Inside the body of a simulator cart, each ABS side shell needs an upper horizontal support, 200 a year, which is bonded to the shell and rests on a steel rail. With x outward from the cart's middle and y rearward, the rail is 25 mm wide about x 160 with its top 645 mm over the floor, and has pilot holes for 4.2 mm tapping screws at y −70 and 205; screws directly below, at y −45 and 185, must stay reachable from above with a driver. The shell's inner face, a given surface that narrows upward, lies roughly 200 to 220 mm out, but a hand recess, whose sloping front starts near y 110, brings it in to x 186 from about y 140 to beyond y 235; the front shell starts ahead of y −100 and wants its edge backed, and two arches under the deck stand on top at y 30 to 40 and 159 to 169.

Everything here happens in one plane, so a flat piece does it: 10 mm ABS sheet, routed and drilled. A laser would melt and char so thick an edge, which has to take glue, and ABS gives off toxic fumes under it. The same plastic as the shell bonds well and moves with it in heat, and 10 mm gives the glue a broad edge and the arches a solid footing.

The outer edge follows the shell less 0.1 mm for glue. Since the shell narrows upward, I take its outline at the rib's top face; taken at the bottom, the upper edge would foul the shell. Behind y 80, well clear of the recess's sloping front, the edge steps in to x 185.9 and runs back to y 235. From about y 140 on it is bonded to the floor of the recess, where hands press.

At the front the rib runs 11 mm past the joint, so the front shell's edge has something behind it.

Two 4.5 mm holes take the screws into the rail, and two 10 mm holes let the driver through to the ones below. The piece is flat and plain on both faces, so turned over it serves the other side.

The part in build123d (millimetres):

```python
"""High rib. Its tail is bonded to the floor of the grip's recess. x and y are the cart's; z = 0 is the rib's underside, 645 over the floor."""

import functools
from build123d import *

CLEAR = {3: 3.4, 4: 4.5, 5: 5.5, 6: 6.6, 8: 9}
UP = (0, 0, 1)
ON = (Align.CENTER, Align.CENTER, Align.MIN)
TOP = 830
REAR = 325
WALL = 4
GLUE = 0.1  # bond line
SEAM_Y = -100
SEAM_X = 180
BODY_ROWS = [  # the inside of the shells: z, front y, crease x and y, ridge x and y, valley x and y, belly x, rear corner x
    (-60, -304, 133, -298, 223, -269, 237, -124, 294, 257),
    (60, -310, 131, -303, 223, -267, 237, -124, 295, 257),
    (190, -320, 129, -312, 223, -257, 236, -121, 296, 257),
    (320, -328, 127, -319, 223, -242, 233, -114, 295, 253),
    (430, -331, 126, -322, 223, -216, 230, -99, 288, 237),
    (519, -326, 126, -317, 222, -186, 227, -75, 270, 216),
    (579, -316, 127, -306, 221, -157, 224, -50, 234, 198),
    (624, -303, 128, -292, 221, -121, 219, -20, 206, 191),
    (668, -287, 130, -274, 221, -78, 213, 20, 202, 190),
    (709, -262, 135, -246, 219, -12, 209, 75, 200, 190),
    (742, -224, 145, -204, 214, 61, 206, 130, 198, 190),
    (766, -164, 160, -131, 208, 128, 202, 178, 196, 190),
    (789, -74, 178, -30, 203, 178, 199, 212, 195, 190),
    (808, 35, 189, 78, 199, 211, 197, 234, 194, 190),
    (822, 135, 190, 165, 195, 230, 194, 246, 192, 189),
    (826, 195, 171, 208, 181, 238, 181, 252, 180, 177),
]
GRIP_FLOOR = 190
RIB_T = 10
RIB_LAP = 11
TUBE = 25
FRAME_X = 160
FRAME_LEVELS = (372.5, 632.5)
SIDE_RIB_Y = ((-45, 185), (-70, 205))
RIB_Z = [z + TUBE / 2 for z in FRAME_LEVELS]


def aim(at, way):
    """The place whose z axis points along way."""
    return Location(Plane(tuple(at), z_dir=way))


def holes(points, way, d, depth, mouth=0.0):
    """Holes from these points along way; mouth is the diameter of a 90 degree chamfer or countersink."""
    with Locations(*[aim(p, way) for p in points]):
        Cylinder(d / 2, depth, align=ON, mode=Mode.SUBTRACT)
        if mouth:
            Cone(mouth / 2, d / 2, (mouth - d) / 2, align=ON, mode=Mode.SUBTRACT)


def outline(corners):
    """A sketch through corners (x, y) or (x, y, radius)."""
    with BuildSketch() as sketch:
        Polygon(*[c[:2] for c in corners], align=None)
        for x, y, radius in (c for c in corners if len(c) > 2):
            fillet(sketch.vertices().sort_by_distance((x, y, 0))[0], radius)
    return sketch.sketch


def guide(row):
    """The control points of one level of the body, all the way round from the middle of the rear."""
    z, front, cx, cy, rx, ry, vx, vy, belly, rear = row
    back = REAR - WALL - 13 * (z == TOP - WALL)
    draft, flat = 0.09 * max(rear - 190, 0), min(rear - 41, SEAM_X - 8)  # the side shell's rear face leans forward
    nose, crease, ridge, valley, corner = (Vector(x, y, z) for x, y in ((cx / 2, front), (cx, cy), (rx, ry), (vx, vy), (rear, back - 1.5 * draft)))
    side = [Vector(x, vy + (back - vy) * f, z) for x, f in ((vx + (belly - vx) * 0.85, 0.22), (belly, 0.5), (rear + (belly - rear) * 0.8, 0.72))]
    half = [nose, crease + (nose - crease) * 0.28, crease, crease + (ridge - crease) * 0.16, ridge + (crease - ridge) * 0.3, ridge, ridge + (valley - ridge) * 0.35,
            valley, *side, corner + (side[2] - corner) * 0.5, corner, Vector(rear - 21, back - draft, z), Vector(flat, back, z), Vector(flat / 2, back, z)]
    return [(0, back, z), *((-p.X, p.Y, z) for p in half[::-1]), (0, front, z), *map(tuple, half)]


def blend(points, t):
    """The point at t on the cubic B-spline of these control points."""
    i = min(max(int(t), 0), len(points) - 4)
    s = t - i
    weights = ((1 - s) ** 3, 3 * s**3 - 6 * s**2 + 4, -3 * s**3 + 3 * s**2 + 3 * s + 1, s**3)
    return tuple(sum(p[k] * w for p, w in zip(points[i:i + 4], weights)) / 6 for k in range(3))


@functools.cache
def skin(depth=0.0):
    """The body as one solid, lofted through its levels, this far under its outer face."""
    rows = [[r[-1], *r, *r[:2]] for r in map(guide, BODY_ROWS)]
    first, last = ([tuple(2 * p - q for p, q in zip(u, v)) for u, v in zip(a, b)] for a, b in (rows[:2], rows[:-3:-1]))
    columns = list(zip(first, *rows, last))
    around, levels, step = 2 * (len(columns) - 3), 2 * (len(rows) - 1), 0.01
    sections = []
    for j in range(levels + 1):
        here, above = ([blend(c, j / 2 + d) for c in columns] for d in (0, step))
        points = []
        for t in (i / 2 for i in range(around)):
            p = Vector(blend(here, t))
            normal = (Vector(blend(here, t + step)) - Vector(blend(here, t - step))).cross(Vector(blend(above, t)) - p).normalized()
            q = p + normal * (WALL - depth)
            points.append(Vector(q.X, q.Y, TOP - depth if j else p.Z) if j in (0, levels) else q)
        sections.append(Wire([Edge.make_spline(points, periodic=True, parameters=list(range(around + 1)))]))
    return Solid.make_loft(sections)


def former(plane, corners, gap=GLUE):
    """What the shells leave of these corners in that plane. Ribs are bonded while a jig with the rails' hole pattern holds them by their screw holes."""
    return plane.to_local_coords(skin(WALL + gap).intersect((plane * outline(corners)).face()).face())


def side_rib(storey, rear, windows=()):
    """Bonded into the side shell; it lies on a steel rail, and its front end backs the front shell's edge"""
    inner, front = FRAME_X - 11, SEAM_Y - RIB_LAP
    with BuildPart() as rib:
        with BuildSketch():
            add(former(Plane.XY.offset(RIB_Z[storey] + RIB_T), [(inner, front, 5), (320, front), *rear, (inner, rear[-1][1], 5)]))
            for corners in windows:
                add(outline([(*c, 6) for c in corners]), mode=Mode.SUBTRACT)
        extrude(amount=RIB_T)
        holes([(FRAME_X, y, 0) for y in SIDE_RIB_Y[storey]], UP, CLEAR[4], RIB_T)
    return rib.part


HEAD_HOLE = 10

floor = GRIP_FLOOR - WALL - GLUE
with BuildPart() as rib:
    add(side_rib(1, [(320, 80), (floor, 80, 5), (floor, 235)]))
    holes([(FRAME_X, y, 0) for y in SIDE_RIB_Y[0]], UP, HEAD_HOLE, RIB_T)

result = rib.part
```
